Spent gas from a rocket's turbopump has to reach the engine's nozzle. Take the centre of the pipe's inlet end, inside the turbine casing, as datum, with x along the casing's outlet. The outlet points away from the engine. The pipe must end in a boss of the nozzle 434 mm back along x, 288 mm across and 85 mm up, and enter it travelling in −x. The nozzle's wall stands at a slant there: its normal is 42° off the pipe's axis. Both openings are 100.2 mm, and the pipe is welded in at each. It carries 1.5 kg/s at about 600 °C and less than 5 bar. Four a year.

The gas leaves heading outward and must arrive heading inward, so the pipe has to turn right round. Its two legs are √(288² + 85²) = 300 mm apart, which makes the turn one half circle of 150 mm radius with no straight in it. The plane of the bend is tilted to gain the 85 mm of height.

I bend it over a mandrel from 100 mm stainless 304 tube. At 1.5 diameters the outer wall stretches by a third, so 5 mm of wall thins to about 3.75. Pressure is no issue: 0.5 MPa gives about 6 MPa of hoop stress where the wall is thinnest. The inlet leg is 65 mm straight and the return leg about 500. The mouth is milled to the nozzle's slope, so no lip stands in the flame. What the welds feel as the hot pipe grows needs a firing test.

The model, in build123d:

```python
"""Exhaust loop. The origin is the centre of the inlet end and z is up, but the casing's outlet points 18 degrees from +x towards -y."""

import math
from build123d import *

GIMBAL_Z = 11630
FORK_AXIS = 90
INJECTOR_Z = GIMBAL_Z + FORK_AXIS
INJECTOR_H = 68
DISTRIBUTOR_T = 5
INJECTOR_FACE_T = 20
INJECTOR_FACE_Z = INJECTOR_Z + INJECTOR_H + DISTRIBUTOR_T
CHAMBER_T, CHAMBER = 6, [(170, -25), (190, -25), (190, 167), (115, 277), (115, 357), (430, 737), (480, 737)]
CHAMBER_Z = INJECTOR_FACE_Z + INJECTOR_FACE_T + CHAMBER_T
MANIFOLD_D = 100
PIPE_T = 3
DISCHARGE_D = 90
EXHAUST_A, EXHAUST_ZS, GAS_VALVE_A, GAS_VALVE_R, GAS_VALVE_Z, MAIN_VALVE_A, MAIN_VALVE_R, MAIN_VALVE_Z = 72, (12180, 12265), -38, 525, 12380, -58.5, 300, 11990
GENERATOR_R, GENERATOR_ZS, BLEED_D, BLEED_Z = 610, (12000, 12335), 70, 11790  # the generator's foot and its outlet
DUCT_D = 120
DUCT_T = 6
DUCT_BEND = 300
DUCT_R = 1480
DUCT_TOP = 11540
DUCT_END = 10400
PUMP_R = 520
PUMP_A = 45
PUMP_Z = 11925
DISCHARGE_ZS = (-73, 15)
GAS_Z = 381
UP = Vector(0, 0, 1)


def outward(a):
    return Vector(math.sin(math.radians(a)), -math.cos(math.radians(a)), 0)


def polar(r, a, z=0):
    return outward(a) * r + UP * z


def clock(a, z=0):
    """Turns a piece's +x to the bearing a, and lifts it to z."""
    return Pos(0, 0, z) * Rot(0, 0, a - 90)


def route(points, radii):
    """Straights and tangent arcs through the corners of a polyline."""
    points, edges = [Vector(p) for p in points], []
    here = points[0]
    for before, corner, after, radius in zip(points, points[1:], points[2:], radii):
        way_in, way_out = (corner - before).normalized(), (after - corner).normalized()
        reach = radius * math.tan(math.radians(way_in.get_angle(way_out)) / 2)
        start, end = corner - way_in * reach, corner + way_out * reach
        if (start - here).length > 1e-4:
            edges.append(Edge.make_line(here, start))
        if radius:
            edges.append(Edge.make_tangent_arc(start, way_in, end))
        here = end
    return edges + [Edge.make_line(here, points[-1])]


def pipe(points, radius, d, thickness=0):
    """Adds a bent tube or rod; its first point is the piece's origin."""
    points = [Vector(p) - Vector(points[0]) for p in points]
    with BuildSketch(Plane((0, 0, 0), z_dir=points[1])) as end:
        Circle(d / 2)
        if thickness:
            Circle(d / 2 - thickness, mode=Mode.SUBTRACT)
    sweep(end.sketch, Wire(route(points, [radius] * len(points))))


NOZZLE_WAY = Vector(CHAMBER[5][0] - CHAMBER[4][0], 0, CHAMBER[5][1] - CHAMBER[4][1]).normalized()
PUMP = polar(PUMP_R, PUMP_A)
GAS_VALVE, MAIN_VALVE = polar(GAS_VALVE_R, GAS_VALVE_A, GAS_VALVE_Z), polar(MAIN_VALVE_R, MAIN_VALVE_A, MAIN_VALVE_Z)


def from_pump(z, corner, start):
    """Where a pipe that heads from the pump's axis for the corner begins, inside the pump's wall."""
    axis = PUMP + UP * z
    return axis + (corner - axis).normalized() * start


LOOP_WAY, LOOP_R, LOOP_RISE = outward(EXHAUST_A), 1.5 * MANIFOLD_D, EXHAUST_ZS[1] - EXHAUST_ZS[0]
LOOP_CORNER, LOOP_ACROSS = PUMP + UP * EXHAUST_ZS[0] + LOOP_WAY * 355, outward(EXHAUST_A + 90) * math.sqrt((2 * LOOP_R) ** 2 - LOOP_RISE ** 2) + UP * LOOP_RISE
EXHAUST = [from_pump(EXHAUST_ZS[0], LOOP_CORNER, 140), LOOP_CORNER, LOOP_CORNER + LOOP_ACROSS, LOOP_CORNER + LOOP_ACROSS - LOOP_WAY * 700]
MOUTH_R, MOUTH_ASIDE = CHAMBER[4][0] + (EXHAUST_ZS[1] - CHAMBER_Z - CHAMBER[4][1]) * NOZZLE_WAY.X / NOZZLE_WAY.Z, EXHAUST[-1].dot(outward(EXHAUST_A + 90))
MOUTH_A, MOUTH_DEPTH = EXHAUST_A + math.degrees(math.asin(MOUTH_ASIDE / MOUTH_R)), 9  # each exhaust ends within the liner's cooled boss
EXHAUST_MOUTH = Plane(polar(MOUTH_R, MOUTH_A, EXHAUST_ZS[1]) - EXHAUST[0], z_dir=polar(-NOZZLE_WAY.Z, MOUTH_A, NOZZLE_WAY.X)).offset(MOUTH_DEPTH)
GAS_STUB, FEED_STUB = Vector(0, 330, PUMP_Z + GAS_Z - GAS_VALVE_Z), Vector(0, 330, PUMP_Z + DISCHARGE_ZS[1] - MAIN_VALVE_Z)  # from each valve to its pipe's bend
GAS_CORNER, FEED_CORNER = (valve + (clock(a) * Pos(stub)).position for valve, a, stub in ((GAS_VALVE, GAS_VALVE_A, GAS_STUB), (MAIN_VALVE, MAIN_VALVE_A, FEED_STUB)))
GAS_PIPE = [from_pump(GAS_CORNER.Z, GAS_CORNER, 115), GAS_CORNER, GAS_VALVE + (GAS_CORNER - GAS_VALVE).normalized() * 85]
DISCHARGE = [from_pump(PUMP_Z + DISCHARGE_ZS[0], FEED_CORNER, 136), FEED_CORNER, MAIN_VALVE + (FEED_CORNER - MAIN_VALVE).normalized() * 65]
BLEED = [polar(MAIN_VALVE_R + 60, MAIN_VALVE_A, BLEED_Z), polar(GENERATOR_R, MAIN_VALVE_A, BLEED_Z), polar(GENERATOR_R, MAIN_VALVE_A, GENERATOR_ZS[0])]
DUCT = [(PUMP_R, 0, DUCT_TOP), (PUMP_R, 0, 11415), (990, 0, 10945), (DUCT_R, 0, 10805), (DUCT_R, 0, DUCT_END)]
PICK_UP = [(DUCT_R, 0, DUCT_END), (DUCT_R, 0, 9780), (200, 0, 10780)]
PIPES = {"exhaust loop": (EXHAUST, LOOP_R, MANIFOLD_D, 5), "gas pipe": (GAS_PIPE, 330, MANIFOLD_D, PIPE_T), "discharge pipe": (DISCHARGE, 380, DISCHARGE_D, PIPE_T), "bleed pipe": (BLEED, 110, BLEED_D, PIPE_T),
         "feed duct": (DUCT, DUCT_BEND, DUCT_D, DUCT_T), "pick-up": (PICK_UP, DUCT_BEND, DUCT_D, DUCT_T)}

with BuildPart() as loop:
    pipe(*PIPES["exhaust loop"])
    split(bisect_by=EXHAUST_MOUTH, keep=Keep.BOTTOM)

result = loop.part
```
